Last gear of a toy's wheel drive. It turns the axle only through a slip clutch, so a wheel forced round by hand does no damage. Millimetres inward from the face of the axle's steel collar:
- The collar is 6.4 across and stops the gear at 0.
- The acetal clutch has a hub 5.0 across, on which the gear turns freely, and a spring ring 13.2 across from 1.25 to 2.25.
- On the ring two opposite noses, at radii 4.8 to 6.5, point at the collar and reach to 0.75 as moulded; seated in the gear they are pressed back to 0.9. Their flanks are at 45° and their tips 0.3 wide. They must find a hold in the gear.
- An acetal pinion of 9 teeth, module 0.5, 20°, shift +0.35, spans 0 to 3.3 at 11.25 centres. Ratio 4:1.
- Slip at 80 to 120 mN m; 85 rpm; greased.
- 200,000 a year.

The clutch's ring takes up much of the width that the gear needs for its teeth, so the gear becomes a cup over the ring. A web 1.2 mm thick lies between ring and collar, and the toothed rim reaches back to 2.5 mm. The cup is 13.7 mm across, which leaves 0.25 mm round the ring and 1.35 mm under the tooth roots.

At 120 mN m a tooth carries 13 N (0.12 N m / 9 mm). Over 2.5 mm of face that is about 35 MPa, fair for PA6 as a rare overload. PA6 also runs well against the acetal pinion and clutch.

Radial grooves in the web take the noses. Their number must be even for two opposite noses to drop in together; I use 18. They are 0.4 mm deep with 45° flanks, so the noses wedge on the flanks without play.

The bore is 5.1 mm, with a lead-in for the hub. The gate is sunk in a pocket, so its stub does not touch the collar.

CAD program (build123d, mm):

```python
"""Output gear. A cup over the clutch. It is free on the clutch's hub, and the grooves in its web take the clutch's two noses.
The cup's open end lies on z = 0, and the face that meets the axle's collar on z = 2.5."""

from math import acos, cos, pi, radians, sin, tan
from build123d import *

DRAFT = 1.0
MODULE, PINION_TEETH, WHEEL_TEETH, SHIFT, BACKLASH = 0.5, 9, 36, 0.35, 0.1
OUTPUT_FACE = 2.5
CLUTCH_HUB = 5
CLUTCH_RING = (4.6, 6.6)
WEB_T = 1.2
DETENTS = 18
DETENT_DEPTH = 0.3
DETENT_TIP = 0.3
CLUTCH_PLAY = 0.05
GATE_AT, GATE_POCKET, VESTIGE = (3.9, 0.7), 1.6, 0.5  # the pin gate is sunk in a pocket, so that its vestige touches nothing
SIDES = (-1, 1)
ON_BASE = (Align.CENTER, Align.CENTER, Align.MIN)


def post(at, d, tip, root, draft=DRAFT):
    """An upright round post, or the pin for a hole: d across at the height tip, growing toward root."""
    grown = d / 2 + abs(root - tip) * tan(radians(draft))
    return Solid.make_cone(d / 2, grown, abs(root - tip), Plane((*at, tip), z_dir=(0, 0, root - tip)))


def gate_pocket(floor, face):
    return post(GATE_AT, GATE_POCKET, floor, face, 20)


def wedge(x0, x1, *corners):
    """A prism along x with corners (y, z)."""
    with BuildPart() as p:
        with BuildSketch(Plane.YZ.offset(x0)):
            Polygon(*corners, align=None)
        extrude(amount=x1 - x0, dir=(1, 0, 0))
    return p.part


def gear_outline(teeth):
    """Involute teeth of 20 degrees, one of them on +x."""
    pinion = teeth == PINION_TEETH
    shift, pitch, angle = SHIFT if pinion else -SHIFT, MODULE * teeth / 2, radians(20)
    base, root, tip = pitch * cos(angle), pitch + MODULE * (shift - 1.25), pitch + MODULE * (shift + (0.9 if pinion else 1))
    thick = MODULE * (pi / 2 + 2 * shift * tan(angle)) - BACKLASH * (0.3 if pinion else 0.7)

    def spot(r, middle, way):
        pressure = acos(min(base / r, 1))
        turn = middle + way * (thick / (2 * pitch) + tan(angle) - angle - tan(pressure) + pressure)
        return r * cos(turn), r * sin(turn)

    start = max(base, root)
    radii = (start, start + 0.45 * (tip - start), tip)
    with BuildSketch() as s:
        with BuildLine():
            for k in range(teeth):
                here, ahead = 2 * pi * k / teeth, 2 * pi * (k + 1) / teeth
                for way in SIDES:
                    ThreePointArc(*[spot(r, here, way) for r in radii])
                Line(spot(tip, here, -1), spot(tip, here, 1))
                gap = [spot(root, here, 1), spot(root, ahead, -1)]
                Polyline(*([spot(start, here, 1), *gap, spot(start, ahead, -1)] if root < base else gap))
        make_face()
    return s.sketch


def detent(base, tip, width, start, end):
    """A ridge along x with flanks of 45 degrees, from the height base to its tip of that width."""
    foot = width / 2 + tip - base
    return wedge(start, end, (-foot, base), (foot, base), (width / 2, tip), (-width / 2, tip))


web, room = OUTPUT_FACE - WEB_T, CLUTCH_RING[1] + 0.25
with BuildPart() as p:
    extrude(gear_outline(WHEEL_TEETH), OUTPUT_FACE)
    Cylinder(room, web, align=ON_BASE, mode=Mode.SUBTRACT)
    add(gate_pocket(OUTPUT_FACE - VESTIGE, OUTPUT_FACE), mode=Mode.SUBTRACT)
    Cylinder(CLUTCH_HUB / 2 + CLUTCH_PLAY, 20, mode=Mode.SUBTRACT)
    with Locations((0, 0, web)):
        Cone(CLUTCH_HUB / 2 + 0.35, CLUTCH_HUB / 2, 0.35, align=ON_BASE, mode=Mode.SUBTRACT)
    with PolarLocations(0, DETENTS):
        add(detent(web - 0.1, web + DETENT_DEPTH + 0.1, DETENT_TIP - 0.2, CLUTCH_RING[0], room - 0.1), mode=Mode.SUBTRACT)

result = p.part
```
